A camera dolly levels itself with small gear motors that stand on a square beam. This part holds one motor in line with the axis that it turns. Forty are needed a year.

Datum: the motor axis, and the bracket's end face toward the coupling (x = 0, motor toward +x).
- Beam: 25 mm wide, its top 45 mm below the axis. Two M4 screws come up through it at x = 6 and 18.
- Motor: 22 mm diameter, mounting face at x = 5, with a 12 mm centring boss 2 mm high and four M2.5 threads on a 17 mm circle.
- Coupling: starts 4 mm in front of the end face.
- Guard: a bent strip with legs 32 mm apart inside. Two M3 screws per leg at x = 16, 6.5 mm above and below the axis, reach 4 mm into the bracket.
- Torque: up to 3.5 N m about the axis, either way.
- Outdoor use in rain.

The torque has to pass from four small screws into a narrow beam. I mill the bracket from 6061-T6 as one block, 24 mm long and 32 mm wide, so the guard's legs lie flat on its sides.

The motor enters a 22.5 mm bore from the back and meets a 5 mm wall, which has a 12.1 mm hole for the boss. Its screws come from the coupling side and each carries 3.5 N m / (4 × 8.5 mm) = 103 N. Behind its lead-in the bore leaves at least 4.75 mm of metal, and 6.8 mm where the guard screws enter, so they stop short of the motor.

At the foot, a groove 25.1 mm wide and 2 mm deep straddles the beam. It squares the motor to the beam and keeps the bracket from twisting on its two screws. Their M4 threads are 12 mm deep. The top edges are chamfered 3 mm.

The model, in CadQuery:

```python
"""Motor bracket."""

import cadquery as cq

PITCH = {2.5: 0.45, 3: 0.5, 4: 0.7, 5: 0.8, 6: 1}
CLEAR = {2.5: 2.9, 3: 3.4, 4: 4.5, 5: 5.5, 6: 6.6}  # ISO 273
LEAD_IN = 0.5
BEAM_TOP = -45
BEAM_SEAT = 25.1  # groove that straddles a beam
FOOT = 2
BRACKET_L, BRACKET_W, BRACKET_TOP, BRACKET_WALL, BRACKET_SCREWS = 24, 32, 18, 5, (6, 18)
GEAR_D = 22
GEAR_BOSS = 12
GEAR_PCD = 17
GUARD_SCREW = 16
GUARD_SCREW_Z = 6.5


def tap(at, m, depth):
    """A blind thread, drilled three pitches deeper."""
    thread = at.circle(m / 2).extrude(depth)
    core = at.circle((m - PITCH[m]) / 2).extrude(depth + 3 * PITCH[m])
    return thread.union(core)


def make_motor_bracket():
    """From the motor's axis, in the end face toward the coupling; the motor lies along +x, and z is up."""
    bracket = (
        cq.Workplane("XY", origin=(0, 0, BEAM_TOP - FOOT))
        .box(BRACKET_L, BRACKET_W, BRACKET_TOP - BEAM_TOP + FOOT, centered=(False, True, False))
        .edges("|X and >Z")
        .chamfer(3)
    )
    groove = cq.Workplane("XY", origin=(0, 0, BEAM_TOP - FOOT)).box(
        BRACKET_L, BEAM_SEAT, FOOT, centered=(False, True, False)
    )
    bracket = (
        bracket.cut(groove)
        .faces(">X")
        .workplane(origin=(BRACKET_L, 0, 0))
        .hole(GEAR_D + 0.5, BRACKET_L - BRACKET_WALL)
        .faces(">X")
        .edges("%CIRCLE")
        .chamfer(LEAD_IN)
    )

    gear_holes = (
        cq.Workplane("YZ")
        .circle((GEAR_BOSS + 0.1) / 2)
        .polarArray(GEAR_PCD / 2, 45, 360, 4)
        .circle(CLEAR[2.5] / 2)
        .extrude(BRACKET_WALL)
    )
    beam_screws = tap(
        cq.Workplane("XY", origin=(0, 0, BEAM_TOP)).pushPoints([(s, 0) for s in BRACKET_SCREWS]), 4, 12
    )
    guard_screws = (
        cq.Workplane("XZ", origin=(GUARD_SCREW, 0, 0))
        .pushPoints([(0, z) for z in (-GUARD_SCREW_Z, GUARD_SCREW_Z)])
        .circle(3 / 2)
        .extrude(BRACKET_W / 2, both=True)
    )
    return bracket.cut(gear_holes).cut(beam_screws).cut(guard_screws)


result = make_motor_bracket()
```
